- Links an air piston to three gripper jaws: 4.77 mm along the axis must move each jaw 4 mm radially, pushing and pulling.
- Datum: axis and the chamber floor on which the wedge rests when closed; z toward the jaws.
- Jaws at 0, 120 and 240°, each with a T-slot 8.4 × 2.8 mm and a 4.2 mm mouth on its inner side, between hooks 2.5 mm thick, whose working faces run from z 3 to 8.6. The slots lean inward 40° from z; their outer walls pass through radius 18.1 at z 0.
- Entry from above, through slots 8 mm wide that meet in a round chamber 17 mm in diameter. A cover lies at z 13.
- Below: a 12 mm bore in a wall 6.5 mm thick, with a lip seal. The piston's 12 mm socket ends at z −13.3, closed; its M6 screw reaches 7.1 mm further up.
- Force: 880 N push, 800 N pull.
- Greased; 4,000 a year.

Push and pull both pass through sliding faces, so this is 16MnCr5: turned from bar, milled, case-hardened, then ground on the rod and heads. Making rod and arms in one piece avoids a joint in the load path.

Three arms 7.6 mm wide pass down the 8 mm slots. They are 8 mm high, which leaves 0.23 mm under the cover at full stroke. Large blends join them at the centre.

Each arm ends in a slanted T-head 2.76 mm thick, with 0.04 mm of play in the jaw. Its web is 3.8 mm wide. Pulling, each jaw loads the head with 800 / 3 / sin 40° = 415 N. Over 5 mm of contact the head bends beside the web at about 34 MPa.

The rod is 11.95 mm in diameter, with a tapered end that opens the lip seal gently. A narrow neck under the arms gives the grinding wheel its run-out. The M6 thread is 9.5 mm deep.

The model, in CadQuery:

```python
"""Wedge. Three-armed wedge with its rod. Origin: on the axis, under the arms."""

import math
import cadquery as cq

JAW_COUNT = 3
JAW_ANGLES = [360 * k // JAW_COUNT for k in range(JAW_COUNT)]
LEAD = 0.3  # small lead-in
PLAY = 0.05  # of guides and rod; it comes off the inner part
DRILL_POINT = 140
BODY_H = 48
M6 = (6, 1, 5)
JAW_TRAVEL = 4
RAMP_ANGLE = 40  # from the axis
RAMP_R = 5.5  # where the ramp's plane meets the body's face, closed
HOOK_SLOT_T = 2.8
HOOK_PLAY = 0.04  # of a head in its slot
HEAD_W, WEB_W = 7.6, 3.8
HEAD_T = HOOK_SLOT_T - HOOK_PLAY
TRACK_W = 2.8  # room for a hook behind the head
RAMP_RATIO = math.tan(math.radians(RAMP_ANGLE))
STROKE = JAW_TRAVEL / RAMP_RATIO
WEDGE_D, WEDGE_H = 32, 8
WEDGE_BLEND = 12  # between two arms
CHAMBER_DEPTH = 15
CHAMBER_Z = BODY_H - CHAMBER_DEPTH
ROD_HOLE = 12  # H8, of the dividing wall, the seal and the piston's pilot
ROD_D = ROD_HOLE - PLAY
ROD_RELIEF_W, ROD_RELIEF_D = 1, 11.5  # run-out of the grinding wheel
ROD_LEAD = 1  # takes the rod through its seal
ROD_THREAD, ROD_DRILL = 9.5, 12
WALL_T = 6.5
SEAL_LEAD_ANGLE = 20
PILOT_DEPTH = 2
ROD_L = WALL_T + STROKE + PILOT_DEPTH


def ramp_r(z):
    """Radius of a closed jaw's ramp at height z of the gripper."""
    return RAMP_R + (BODY_H - z) * RAMP_RATIO


def hook_plane(x):
    """Across a ramp that passes through (x, 0, 0): z runs down the ramp, y points into the jaw."""
    a = math.radians(RAMP_ANGLE)
    return cq.Plane(origin=(x, 0, 0), xDir=(0, 1, 0), normal=(math.sin(a), 0, -math.cos(a)))


def blind_hole(d, depth, drill, drill_depth, sink):
    """A tapped or reamed hole down from z = 0, with its chamfer and the drill's point."""
    point = drill / 2 / math.tan(math.radians(DRILL_POINT / 2))
    return (
        cq.Workplane("XZ")
        .polyline([(0, 0), (0, -drill_depth - point), (drill / 2, -drill_depth), (drill / 2, -depth), (d / 2, -depth), (d / 2, (d - sink) / 2), (sink / 2, 0)])
        .close()
        .revolve(360, (0, 0), (0, 1))
    )


def tapped_hole(thread, depth, drill_depth, sink):
    return blind_hole(thread[0], depth, thread[2], drill_depth, sink)


lead = ROD_LEAD * math.tan(math.radians(SEAL_LEAD_ANGLE))

arm = cq.Workplane("XY").box(WEDGE_D, HEAD_W, WEDGE_H, centered=(False, True, False))
wedge = arm
for angle in JAW_ANGLES[1:]:
    wedge = wedge.union(arm.rotate((0, 0, 0), (0, 0, 1), angle))
wedge = (
    wedge.edges("|Z")
    .edges(cq.selectors.BoxSelector((-HEAD_W, -HEAD_W, 0), (HEAD_W, HEAD_W, WEDGE_H)))
    .fillet(WEDGE_BLEND)
    .intersect(cq.Workplane("XY").circle(WEDGE_D / 2).extrude(WEDGE_H))
    .faces("<Z")
    .edges()
    .chamfer(LEAD)
)

# A slanted T-head on each arm: the ramp in front, a track for a hook on each side
hook_room = (
    cq.Workplane(hook_plane(ramp_r(CHAMBER_Z)))
    .center(0, -HOOK_PLAY / 2)
    .rect(2 * HEAD_W, WEDGE_H, centered=(True, False))
    .pushPoints([(way * (WEB_W + HEAD_W) / 2, -HEAD_T - TRACK_W / 2) for way in (-1, 1)])
    .rect(HEAD_W, TRACK_W)
    .extrude(WEDGE_D / 2, both=True)
)
for angle in JAW_ANGLES:
    wedge = wedge.cut(hook_room.rotate((0, 0, 0), (0, 0, 1), angle))

rod = (
    cq.Workplane("XZ")
    .polyline([(0, 0), (0, -ROD_L), (ROD_D / 2 - lead, -ROD_L), (ROD_D / 2, ROD_LEAD - ROD_L), (ROD_D / 2, -ROD_RELIEF_W),
               (ROD_RELIEF_D / 2, -ROD_RELIEF_W), (ROD_RELIEF_D / 2, 0)])
    .close()
    .revolve(360, (0, 0), (0, 1))
)
rod_thread = (
    tapped_hole(M6, ROD_THREAD, ROD_DRILL, M6[0] + 2 * LEAD)
    .rotate((0, 0, 0), (1, 0, 0), 180)
    .translate((0, 0, -ROD_L))
)

result = wedge.union(rod).cut(rod_thread)
```
